Dropped M2 screws are the enemy here. We need a cover over the rails and belt of a moving table, two per machine, 400 a year.

Heights are from the deck, widths from the axis's middle line. The cover is carried only at its ends, on two blocks 8 mm thick, 127 mm wide and 28 mm high, whose outer faces are 745 mm apart. Each has two M3 threads in its top, in mid-thickness, 52 mm either side of the middle.

The table's carriage runs under the cover for nearly its whole length. Its top is at height 27. On each side it passes outward below the cover's edge: between 59 and 69 mm from the middle it is no higher than 14, and from 69 mm outward it rises to the table. The table's underside, at height 32, passes over the whole cover and its end screws, whose button heads are 1.65 mm high. Nothing may rub. No load is meant to rest on it.

There is only 1 mm between carriage and roof over a free span of 729 mm, so sag decides the shape. A flat 1.5 mm aluminium sheet would hang down over 7 mm under its own weight. With a lip folded down at each edge, the section's second moment rises to about 1,480 mm⁴ and the sag falls to 0.2 mm.

The lips also do the sealing. They lie 65.5 to 67 mm from the middle and end at height 17. That is 3 mm above the carriage's dip and 2 mm inside the part that rises, so a falling screw finds no straight way in from above.

It is 5052, which folds well, cut by laser, bent twice and anodised. Four holes take the end screws.

The weak spot is a hand on it: about 10 N in mid-span uses up the remaining gap. Thicker sheet would help, at the cost of height: 2 mm would take about 15 N, and leave 0.35 mm between screw heads and table.

The model, in FreeCAD:

```python
"""Y cover."""

import FreeCAD as App
import Part
from FreeCAD import Vector

CLEAR = {3: 3.4, 4: 4.5, 5: 5.5, 6: 6.6, 8: 9}


def grid(first, second):
    return [(a, b) for a in first for b in second]


def both(size, middle=0):
    return (middle - size, middle + size)


BASE_L = 745
SHEET = 1.5
Y_END_T = 8
Y_END_H = 28
Y_ENDS = (Y_END_T / 2, BASE_L - Y_END_T / 2)
Y_COVER_SCREW_Y = 52
Y_COVER_HALF, Y_COVER_LOW = 67, 17


def top(z, points):
    return [Vector(x, y, z) for x, y in points]


def drilled(shape, places, d, depth):
    holes = [Part.makeCylinder(d / 2, depth, p - Vector(0, 0, depth)) for p in places]
    return shape.cut(holes)


def clearance(shape, places, m, depth):
    return drilled(shape, places, CLEAR[m], depth)


def rounded(half, roof, r):
    """A block along the cover, with its two long top edges rounded."""
    block = Part.makeBox(BASE_L, 2 * half, roof - Y_COVER_LOW, Vector(0, -half, Y_COVER_LOW))
    edges = [
        e for e in block.Edges
        if abs(e.CenterOfMass.x - BASE_L / 2) < 0.01 and abs(e.CenterOfMass.z - roof) < 0.01
    ]
    return block.makeFillet(r, edges)


outside = rounded(Y_COVER_HALF, Y_END_H + SHEET, 2 * SHEET)
inside = rounded(Y_COVER_HALF - SHEET, Y_END_H, SHEET)
cover = outside.cut(inside)
cover = clearance(cover, top(Y_END_H + SHEET, grid(Y_ENDS, both(Y_COVER_SCREW_Y))), 3, SHEET)

result = cover.removeSplitter()
Part.show(result)
```
